- Carries a hand crank's turning into a table's tilt gear, at 7.5 turns to one.
- All positions lie along its axis, outwards from the middle of the mesh.
- Wheel: bronze, 30 teeth, module 1.5, cut for a right-hand worm with a 20° pressure angle in its axial section, centre distance 32.7 mm, shafts at right angles.
- Inner end: 10 mm bush from −38 to −28, then a 10 mm thrust bearing from −26 to −17, which takes the thrust of lifting.
- Outer end: a bronze gland with a 16 mm bore, from 64 to 104. Its inner end stops the worm outwards; 0.3 mm of play is wanted.
- Crank: pulls off an 11 mm square socket, from 150 to 166.
- It must go in from outside through a threaded hole, 22.5 mm clear.
- Load: 10 Nm at most, from 87 N on a handle whose middle is at 317.
- Greased, turned by hand. Yearly need: 40.

A ratio of 7.5 with 30 teeth needs four starts. On a 17.5 mm pitch diameter they climb at 20°, steep enough to waste little of the operator's effort. Nothing has to hold the load here.

The thread is 20.5 mm across and so passes the 22.5 mm hole with 1 mm to spare all round. The shank keeps this diameter up to 63.7, where its shoulder faces the gland with 0.3 mm of play. Between thread and shank an 8 mm groove, cut just below the thread's root, lets the tool run out.

The outer end has a 10.9 mm square, 18 mm long, cut from a 14 mm round. Under the hand's push 87 N × 169 mm = 14.7 Nm bends it, about 90 MPa across its corners.

The weakest place is the inner journal, where it meets the thread. At 10 Nm the wheel pushes the worm sideways with 10 Nm / 8.77 mm = 1140 N and, at a friction of 0.1, away from itself with 880 N and inwards with 2330 N. Together with the hand's push this puts up to 1320 N on the bush. From the bush's middle to the shoulder, 1320 N × 16 mm = 21.1 Nm bends the journal, about 220 MPa. Even three times this in the sharp corner stays under the 800 MPa that the steel bears before it yields.

It is turned in one piece from 31CrMoV9 and nitrided for wear against bronze. The journals are ground and the flanks polished.

The part in build123d (millimetres):

```python
"""Input worm."""

import math
from collections import namedtuple
from build123d import *

Turned = namedtuple("Turned", "outside inside grooves", defaults=((), ()))  # (radius, z) outlines; grooves as (root diameter, z, width)
PZ = (0, 0, 1)
UP = (Align.CENTER, Align.CENTER, Align.MIN)


def tan(angle):
    return math.tan(math.radians(angle))


def steps(z, *rungs, edge=0.5):
    """Outline of a stepped shaft from (diameter, end) rungs, with its edges broken; of a bore, if edge is negative."""
    points, sizes = [], [None, *(d for d, _ in rungs), None]
    for before, (d, end), after in zip(sizes, rungs, sizes[2:]):
        first, last = (edge * bool(d and (other is None or (d - other) / edge > 2)) for other in (before, after))
        points += [(d / 2 - first, z), (d / 2, z + abs(first)), (d / 2, end - abs(last)), (d / 2 - last, end)]
        z = end
    return list(dict.fromkeys(points))


class WormPair:
    """A right-hand worm and its throated wheel, 20 degrees."""

    def __init__(self, module, starts, teeth, helix, length, face, shift=0, backlash=0.2):
        self.module, self.starts, self.teeth, self.helix, self.length, self.face = module, starts, teeth, helix, length, face
        self.shift, self.backlash, self.ratio = shift, backlash, starts / teeth
        self.lead = math.pi * module * starts / math.cos(math.radians(helix))
        self.worm_r, self.wheel_r = self.lead / tan(helix) / math.tau, self.lead / self.ratio / math.tau
        self.centres = self.worm_r + self.wheel_r + shift * module
        self.worm_d, self.wheel_d = 2 * (self.worm_r + module), 2 * (self.wheel_r + (1 + shift) * module)
        self.depth = 2.25 * module
        self.root_width = self.lead / starts / 2 - 2.5 * module * tan(20)


SLIP = 0.03
END_PLAY = 0.3
INPUT_GEAR = WormPair(1.5, 4, 30, 20, 34, 14, backlash=0.15)
INPUT_NOSE = -38
GLAND_START = 64
EXTENSION_AT = 150
SHAFT_SQUARE = 11
SOCKET_L = 16


def frame(at, z, x=None):
    return Location(Plane(at, x_dir=x, z_dir=z))


def rod(at, along, d, length, mode=Mode.ADD):
    with Locations(frame(at, along)):
        return Cylinder(d / 2, length, align=UP, mode=mode)


def spin(points, mode=Mode.ADD):
    with BuildSketch(Plane.XZ) as section:
        with BuildLine():
            Polyline(*points, close=True)
        make_face()
    revolve(section.sketch, Axis.Z, mode=mode)


def turn(shape):
    (_, z0), (_, z1) = shape.outside[0], shape.outside[-1]
    spin([(0, z0), *shape.outside, (0, z1)])
    if shape.inside:
        spin([(0, shape.inside[0][1]), *shape.inside, (0, shape.inside[-1][1])], Mode.SUBTRACT)
    for d, z, width in shape.grooves:
        spin([(d / 2, z), (d, z), (d, z + width), (d / 2, z + width)], Mode.SUBTRACT)


def cut_thread(pair):
    """The worm's groove about z = 0, where a crest points along +x."""
    root, pitch = pair.worm_d / 2 - pair.depth, pair.lead / pair.starts
    half, deep = pair.root_width / 2, pair.depth + 0.3
    with BuildSketch(Plane.XZ) as groove:
        Polygon((root, -half), (root + deep, -half - deep * tan(20)), (root + deep, half + deep * tan(20)), (root, half), align=None)
    one = Solid.sweep(groove.sketch.face(), Wire([Edge.make_helix(pair.lead, pair.lead, root)]), is_frenet=True)
    reach = math.ceil(pair.length / 2 / pitch + 0.5)
    for k in range(-reach - pair.starts, reach):
        add(Pos(0, 0, (k + 0.5) * pitch) * one, mode=Mode.SUBTRACT)


def cut_square(size, z0, z1):
    """Leaves a square of a round end."""
    with BuildSketch(Plane.XY.offset(z0)) as waste:
        Rectangle(3 * size, 3 * size)
        Rectangle(size, size, mode=Mode.SUBTRACT)
    extrude(waste.sketch, z1 - z0, mode=Mode.SUBTRACT)


INPUT_SQUARE = (SHAFT_SQUARE - 0.1, EXTENSION_AT - 2, EXTENSION_AT + SOCKET_L)
INPUT_WORM = Turned(steps(INPUT_NOSE, (10 - SLIP, -INPUT_GEAR.length / 2), (INPUT_GEAR.worm_d, GLAND_START - END_PLAY), (16 - SLIP, INPUT_SQUARE[1]), (14, INPUT_SQUARE[2])),
                    grooves=[(13.5, INPUT_GEAR.length / 2, 8)])

with BuildPart() as worm:
    turn(INPUT_WORM)
    cut_thread(INPUT_GEAR)
    rod((0, 0, sum(INPUT_WORM.grooves[0][1:])), PZ, INPUT_GEAR.worm_d, INPUT_GEAR.length)  # the shank stays plain beyond the run-out
    cut_square(*INPUT_SQUARE)

result = worm.part
```
